The lifting carriage of our plastering machine comes down over a foot pedal. Its front sill is cut away there, leaving a gap 58 mm wide and two loose sill ends. I need the piece that stands at each side of the gap, 600 a year.

It has two jobs: tie the sill's end to the cross rail behind it, and screen the machinery from the opening. Sill and rail are welded steel tubes, 25.4 mm square with 3 mm walls, at the same height. The clear distance between them is 138.9 mm. The front cover's opening reaches 89.7 mm above the tubes' underside.

When the loaded carriage lands on its buffers, about 110 N comes up at the sill's end. The pedal's parts are 44 mm wide and centred in the gap, and must never touch. Mortar and boots get in here.

A flat plate on edge can do both jobs: it is a wall and a beam. It is laser cut from S235, like the tubes it is welded to, and painted with the frame.

Its length is the 138.9 mm between the tubes. It starts level with their underside and rises 89.7 mm, to the top of the cover's opening. A plain rectangle of that size does not screen the whole side: the cover lies on the sill's front face, so above the sill a slot 25.4 mm wide and 64.3 mm high stays open between cover and plate. So the plate has a tongue there, 64.3 mm high, which reaches 24 mm forward over the sill and makes the plate 162.9 mm long overall. The 1.4 mm left in front of it lets the cover lie flat on the sill.

The weak place is the joint to the cross rail, only 25.4 mm high. There 110 N × 139 mm = 15.3 N m, and a section of 4.76 × 25.4 mm sees about 30 MPa. Thinner sheet would carry that as well, but 4.76 mm plate also takes kicks and is easy to weld to a 3 mm tube wall. The upper rear corner is rounded to 10 mm.

The part in build123d (millimetres):

```python
"""Well wall. Y runs back from the sill to the cross rail, Z up. Z = 0 is the tubes' mid-height, 12.7 above their underside; the sill's back face is at Y = -69.6."""

from functools import cache
from build123d import *

T48 = 4.76
INCH = 25.4
FRAME_FRONT = -95
LOW_RAIL = 230
FRONT_RAIL = FRAME_FRONT + INCH / 2
MID_RAIL = 82
NOTCH_TOP = 307
WELL_TONGUE = 24  # reaches over the sill, to 1.4 behind the front cover
SIDE = Plane.YZ
FRONT = Plane.XZ


def outline(points, plane=Plane.XY):
    """A sketch through corners (u, v), rounded where one is (u, v, radius)."""
    with BuildSketch(plane, mode=Mode.PRIVATE) as sketch:
        Polygon(*[p[:2] for p in points], align=None)
        for u, v, radius in (p for p in points if len(p) == 3):
            fillet(sketch.vertices().sort_by_distance((u, v, 0))[0], radius)
    return sketch.sketch


def about(size, middle=0):
    return middle - size / 2, middle + size / 2


def square_to(axis, at):
    """The plane square to an axis, in the two other coordinates, and that axis."""
    return {"x": (SIDE.offset(at), (1, 0, 0)), "y": (FRONT.offset(-at), (0, 1, 0)), "z": (Plane.XY.offset(at), (0, 0, 1))}[axis]


def prism(points, axis, span, mode=Mode.ADD):
    plane, way = square_to(axis, min(span))
    extrude(outline(points, plane), abs(span[1] - span[0]), dir=way, mode=mode)


@cache
def make_well_wall():  # each side of the pedal's notch
    with BuildPart() as part:
        sill, top = FRONT_RAIL + INCH / 2, NOTCH_TOP - LOW_RAIL
        tongue = [(sill - WELL_TONGUE, top), (sill - WELL_TONGUE, INCH / 2), (sill, INCH / 2)]
        prism([(sill, -INCH / 2), (MID_RAIL - INCH / 2, -INCH / 2), (MID_RAIL - INCH / 2, top, 10), *tongue], "x", about(T48))
    return part.part


result = make_well_wall()
```
